Six thyristor modules switch the current of a house in a silent, wall-hung stabiliser. This part carries and cools them without a fan. Sizes are in mm from the middle of the modules' face, seen from the front.
- Modules: 93 x 20, lying across, each on two M5 screws 80 apart. Their centres lie 10 left, at heights 13.5, 40.5 and 67.5 up and down.
- M3 spacers: 66 right, 6 below each module's centre. M3 temperature sensor: 40 left, 84 up.
- Two brackets behind take M4 screws at 66 left and right, 84 up and down. Their webs begin 57.9 from the middle.
- Heat: 58 W at most. The sink may run about 55 K above the air around it, which enters below and leaves above.
- Room: 82 left, 73 right, 92 up and down, 55 behind the face.
- The loaded sink weighs about 2 kg; a hard set-down triples that to 59 N.
- 3,000 a year.

Without a fan, rising air must carry off most of the 58 W, so the fins stand upright. A constant section with long fins is an extrusion, here in 6063-T6, sawn to 180 mm. The modules' face is then skimmed flat for good contact, and drilled and tapped in the same set-up.

Twelve fins 45 deep give 12 x 2 x 45 x 180 = 1,944 cm². At an estimated 5.7 W/m²K that means 58 / (5.7 x 0.194) = 52 K above the air, still to be tested. Fins and the 8 mm base take 53 of the 55 mm behind the face. The fins taper from 3 to 1.8 mm at a pitch of 10, which leaves 7 to 8.2 between their flanks.

The base is 144 wide, but the fins end 57.3 from the middle, root radii included, just inside the brackets' webs. The bare ears beyond them rest on the brackets. Four screws share the 59 N, about 15 N each.

The module and sensor threads, at 50 and 40 left and 30 right, fall midway between fins. They run right through the base without cutting a fin.

The model, in FreeCAD:

```python
"""Heat sink. An extrusion with upright fins, tapped M5 at 80 for six 20 mm modules. Origin: middle of their face."""

import FreeCAD as App
import Part
from FreeCAD import Vector

SIDES = (-1, 1)
CLEAR = {3: 3.4, 4: 4.5, 5: 5.5, 6: 6.6}
SINK_X = 122
SINK_Z = 113
SINK_W, SINK_L, SINK_BASE = 144, 180, 8
FINS, FIN_PITCH, FIN_H, FIN_ROOT, FIN_TIP, FIN_R = 12, 10, 45, 3, 1.8, 0.8
SINK_SCREWS = (132, 168)
MODULES, MODULE_PITCH, MODULE_X = 6, 27, 112
MODULE_HOLES = 80
DRIVER_X = 165
DRIVER_HOLE = (23, -6)
MODULES_Z = [SINK_Z + ((MODULES - 1) / 2 - k) * MODULE_PITCH for k in range(MODULES)]  # three input, then three output switches
DRIVER_BOLTS = [(DRIVER_X + DRIVER_HOLE[0], z + DRIVER_HOLE[1]) for z in MODULES_Z]
SENSOR_AT = (SINK_X - 4 * FIN_PITCH, SINK_Z + SINK_SCREWS[1] / 2)
SINK_TAPS = [  # thread, x, y
    *[(5, MODULE_X - SINK_X + s * MODULE_HOLES / 2, z - SINK_Z) for z in MODULES_Z for s in SIDES],
    *[(3, x - SINK_X, z - SINK_Z) for x, z in DRIVER_BOLTS],
    (3, SENSOR_AT[0] - SINK_X, SENSOR_AT[1] - SINK_Z),
]


def sink_profile():
    points = [(-SINK_W / 2, 0), (-SINK_W / 2, -SINK_BASE)]
    for k in range(FINS):
        x = (k - (FINS - 1) / 2) * FIN_PITCH
        points += [
            (x - FIN_ROOT / 2, -SINK_BASE),
            (x - FIN_TIP / 2, -SINK_BASE - FIN_H),
            (x + FIN_TIP / 2, -SINK_BASE - FIN_H),
            (x + FIN_ROOT / 2, -SINK_BASE),
        ]
    points += [(SINK_W / 2, -SINK_BASE), (SINK_W / 2, 0)]
    points.append(points[0])
    return Part.Face(Part.makePolygon([Vector(x, -SINK_L / 2, z) for x, z in points]))


sink = sink_profile().extrude(Vector(0, SINK_L, 0))

# every lengthwise edge below the module face
edges = [e for e in sink.Edges if e.BoundBox.YLength > SINK_L / 2 and e.CenterOfMass.z < -FIN_R]
sink = sink.makeFillet(FIN_R, edges)

holes = [Part.makeCylinder(d / 2, SINK_BASE, Vector(x, y, -SINK_BASE)) for d, x, y in SINK_TAPS]
for sx in SIDES:
    for sy in SIDES:
        at = Vector(sx * SINK_SCREWS[0] / 2, sy * SINK_SCREWS[1] / 2, -SINK_BASE)
        holes.append(Part.makeCylinder(CLEAR[4] / 2, SINK_BASE, at))

result = sink.cut(holes)
Part.show(result)
```
